This part closes one side of a drone's load latch and carries one end of its pins. Datum is the claw's pin on the joint face; x aft, y up. The housing spans x = -80 to 30 and y = -26 to 25, with a neck 56 mm wide rising through its top edge at x = -33.25. Pins of 3 mm stand 6.25 mm out: pivots at (0, 0) and (-8.5, 14), loaded with 17 and 11 N, and stops at (5, 8.6) and (0.7, -12.3). M3 threads wait at (-74.5, 0), (24.5, 19.5) and (-7, -20.5). A cam turns at (-28, 0), 6.85 mm high, under a 4 mm screw head that reaches 8.45. The load's link enters from below between x = 8 and 20, up to a guide from x = 8 to 12.5 that ends at y = 6. Screwdrivers pass 10 mm from the joint. Fifty a year.

Four pins and three screws meet this cover, so the first question is what locates it. The two pivot bores do, reamed to 3.05 mm. The stop bores are 3.2 mm, so they cannot fight the pivots. All four are blind, 0.5 mm deeper than the pins reach, with countersunk mouths that find the pins as the cover goes on.

The loads are small: 17 N on 3 by 6.25 mm is under 1 MPa. PA12 with 1.6 mm walls is enough, and printing forms the bosses and the slot's walls in one piece.

The cover is 9.25 mm deep, which leaves the screwdrivers 0.75 mm. Its inner face is then at 7.65 mm, lower than the cam's screw head, so a 5 mm hole lets the head turn. Screw heads sink into 6.2 mm counterbores over 3.5 mm of nylon. The slot widens by 3 mm a side toward the outer face, to catch the link. A notch of 56.5 mm clears the neck.

The part in CadQuery (millimetres):

```python
"""Latch cover. Origin: on the claw's pin, in the middle of the closed box; the joint face is at z = 1.75."""

import math
import cadquery as cq


def polar(radius, angle):
    return cq.Vector(radius * math.cos(math.radians(angle)), radius * math.sin(math.radians(angle)))


PATTERN = 30.5  # standard square of the four M3 screws in the mount on top of the housing's neck
M3_CLEAR = 3.4
ACCESS_D = 6.5
MOUNT_X = -3 - PATTERN / 2  # the middle of that square, from the drone's centre, as is CLAW_X
CLAW_X = 15
BOX_X, BOX_Y, BOX_W, BOX_CORNER, BOX_EDGE, WALL = (-80, 30), (-26, 25), 22, 3, 1.5, 1.6  # narrow enough for a driver to pass to the mount's screws
SLOT_X, SLOT_TOP, SLOT_FLARE, THROAT = (8, 20), -7, 3, 3
GUIDE_X, GUIDE_Y = 12.5, (2, 6)
NECK_L = 56
NECK_X = MOUNT_X - CLAW_X
LEVER_T, SIDE_PLAY = 3, 0.25
SEAM_Z = LEVER_T / 2 + SIDE_PLAY
PIN_D = 3
PIN_L = 16
PIN_BORE = 3.05
PIN_BOSS_D = 6.4
LEAD_IN = 0.4
COVER_SCREWS, COVER_BOSS_D, COVER_SEAT = [(-74.5, 0), (24.5, 19.5), (-7, -20.5)], 8, 3.5
FORK_ANGLE, FORK_R, FORK_GAP, PRONG_W = 15, 10.5, 3, 3.5
CLAW_OPEN, CLAW_OVER, STOP_BORE = 70, 4, 3.2
PAWL_PIN = cq.Vector(-8.5, 14)
SERVO_AXIS = cq.Vector(-28, 0)
STOP_REACH, FORK_OPEN, FORK_OVER = FORK_GAP / 2 + PRONG_W + PIN_D / 2, FORK_ANGLE - CLAW_OPEN, FORK_ANGLE + CLAW_OVER
PIVOTS = [cq.Vector(0, 0), PAWL_PIN]
STOPS = [polar(FORK_R - 3, FORK_OVER) + polar(STOP_REACH, FORK_OVER + 90), polar(FORK_R, FORK_OPEN) + polar(STOP_REACH, FORK_OPEN - 90)]


def box_body(inset):
    """The box less its slot, this far inside the skin."""
    sections = []
    for z, flare in ((-BOX_W / 2, SLOT_FLARE), (-THROAT, 0), (THROAT, 0), (BOX_W / 2, SLOT_FLARE)):
        left, right = SLOT_X[0] - flare - inset, SLOT_X[1] + flare + inset
        points = [(left, BOX_Y[0] - 1), (right, BOX_Y[0] - 1), (right, SLOT_TOP + inset), (GUIDE_X + inset, GUIDE_Y[0] + inset), (GUIDE_X + inset, GUIDE_Y[1] + inset), (left, GUIDE_Y[1] + inset)]
        sections.append(cq.Wire.makePolygon([cq.Vector(x, y, z) for x, y in points], close=True))
    slot = cq.Workplane(obj=cq.Solid.makeLoft(sections, True))
    body = (
        cq.Workplane("XY", origin=(sum(BOX_X) / 2, sum(BOX_Y) / 2, 0))
        .box(BOX_X[1] - BOX_X[0] - 2 * inset, BOX_Y[1] - BOX_Y[0] - 2 * inset, BOX_W - 2 * inset)
        .edges("|Z")
        .fillet(BOX_CORNER - inset)
    )
    if not inset:
        body = body.faces("|Z").edges().fillet(BOX_EDGE)
    return body.cut(slot)


inside = BOX_W - WALL
pin_bosses = cq.Workplane("XY").pushPoints(PIVOTS + STOPS).circle(PIN_BOSS_D / 2).extrude(inside / 2, both=True)
screw_bosses = cq.Workplane("XY").pushPoints(COVER_SCREWS).circle(COVER_BOSS_D / 2 + 1).extrude(inside / 2, both=True)
above_seam = cq.Workplane("XY", origin=(0, 0, SEAM_Z)).box(300, 300, BOX_W, centered=(True, True, False))
neck = cq.Workplane("XY", origin=(NECK_X, BOX_Y[1] - WALL - SIDE_PLAY, 0)).box(NECK_L + 2 * SIDE_PLAY, 4 * WALL, BOX_W, centered=(True, False, False))

cover = (
    box_body(0)
    .cut(box_body(WALL))
    .union(pin_bosses)
    .union(screw_bosses)
    .intersect(above_seam)
    .cut(neck)
)

joint_face = cq.Workplane(cq.Plane(origin=(0, 0, SEAM_Z), xDir=(1, 0, 0), normal=(0, 0, -1)))
for pins, bore in ((PIVOTS, PIN_BORE), (STOPS, STOP_BORE)):  # the pivots alone locate the cover
    cover = (
        cover.copyWorkplane(joint_face)
        .pushPoints([(p.x, -p.y) for p in pins])
        .cskHole(bore, PIN_D + 2 * LEAD_IN, 90, depth=PIN_L / 2 + 0.5 - SEAM_Z)
    )

cover = (
    cover.copyWorkplane(cq.Workplane("XY", origin=(0, 0, BOX_W / 2)))
    .pushPoints(COVER_SCREWS)
    .cboreHole(M3_CLEAR, ACCESS_D - 0.3, BOX_W / 2 - SEAM_Z - COVER_SEAT)
    .pushPoints([SERVO_AXIS])
    .hole(5, 2 * WALL)  # the cam's screw turns in it
)

result = cover
```
